We need the lid for the belt end of an electric gripper. It keeps fingers and dirt off a small toothed belt and comes off whenever belt or motor is changed.

It lies on the housing's flat end face, 65 × 32 mm. Measured from the middle of the face's front edge, the housing has M2.5 threads 3.5 and 61.5 mm back, 13 mm to each side. Two shafts and their pulleys turn behind the lid and end 0.5 mm below the face, so nothing may reach inward. In front of the lid, the guide rail's end stands 2 mm beyond the housing's face, and the rail's back is in line with the face's front edge. The outside should be smooth, as the gripper works between racks.

There is no load beyond handling. Air is dry, up to 55 °C. We build 1,000 grippers a year with one lid each.

With no load and nothing allowed inside, this is a flat sheet: 5052, 2 mm thick, which brings it flush with the rail's end. It is laser-cut to 64.8 × 32 mm with 0.8 mm corners, then chamfered and countersunk on the mill, tumbled and anodised.

The outer edge has a 0.5 mm chamfer, so that it doesn't catch on racks. Four countersunk M2.5 screws keep the outside smooth.

Their centres lie only 3 mm from the long edges. A cone carried up to the surface would be 5.5 mm across and would cut into the chamfer. So each countersink is 4.8 mm across, with a straight rim 0.35 mm deep above the cone. That still takes the 4.7 mm head and leaves 0.1 mm of flat beside the chamfer.

The lid's front edge stands 0.2 mm back from the rail, so the lid is 0.2 mm shorter than the housing's face. Laser cutting is true to about 0.1 mm, so a lid of the full 65 mm could come out slightly long, press on the rail and sit off centre under its screws.

The part in build123d (millimetres):

```python
"""Far side plate."""

from build123d import *

LENGTH = 65
THICK = 32
MID = THICK / 2
SHEET = 2  # the plate's thickness
RAIL_GAP = 0.2  # the plate's front edge stands so far back from the guide rail
SIDE_R, SIDE_EDGE = 0.8, 0.5  # the plate's corners and outer chamfer
SIDE_SCREWS = [(y, z) for y in (3.5, LENGTH - 3.5) for z in (3 - MID, MID - 3)]
SUNK_HEAD = {2: (3.8, 1.2), 2.5: (4.7, 1.5), 3: (5.5, 1.65)}  # ISO 7046: head, height
COUNTERSINK = {2: (4.4, 2.6), 2.5: (4.8, 2.8), 3: (6.3, 3.6)}
Z = Vector(0, 0, 1)


def on_z(z, spots):
    return [(x, y, z) for x, y in spots]


def facing(point, way):
    """The place whose +z points that way."""
    return Plane(origin=point, z_dir=way).location


def turned(*profile):
    """A solid of revolution about z, from (radius, z) corners."""
    with BuildPart() as part:
        with BuildSketch(Plane.XZ):
            Polygon(*profile, align=None)
        revolve(axis=Axis.Z)
    return part.part


def holes(points, way, *steps):
    """Cuts a hole at each point of a face that looks that way; steps are (diameter, depth) corners."""
    corners = [(0, 0), *((d / 2, -deep) for d, deep in steps)]
    cutter = turned(*corners, *([(0, corners[-1][1])] if corners[-1][0] else []))
    with Locations(*[facing(p, way) for p in points]):
        add(cutter, mode=Mode.SUBTRACT)


def cone_depth(d, across):
    """How far under the top of a countersunk head its 90 degree cone has that diameter."""
    return round(SUNK_HEAD[d][1] - (across - d) / 2, 3)


def countersunk(d, deep):
    mouth, hole = COUNTERSINK[d]
    rim = cone_depth(d, mouth)
    return (mouth, 0), *([(mouth, rim)] if rim else []), (hole, cone_depth(d, hole)), (hole, deep)


def span(u0, u1, height, r=0):
    """Adds to the sketch a rectangle from u0 to u1, centred in height."""
    with Locations(((u0 + u1) / 2, 0)):
        RectangleRounded(abs(u1 - u0), height, r) if r else Rectangle(abs(u1 - u0), height)


def side_outline():
    with BuildSketch() as s:
        span(RAIL_GAP, LENGTH, THICK, SIDE_R)
    return s.sketch


with BuildPart() as plate:
    extrude(side_outline(), SHEET)
    chamfer(plate.faces().sort_by(Axis.Z)[-1].edges(), SIDE_EDGE)
    holes(on_z(SHEET, SIDE_SCREWS), Z, *countersunk(2.5, SHEET))

result = plate.part
```
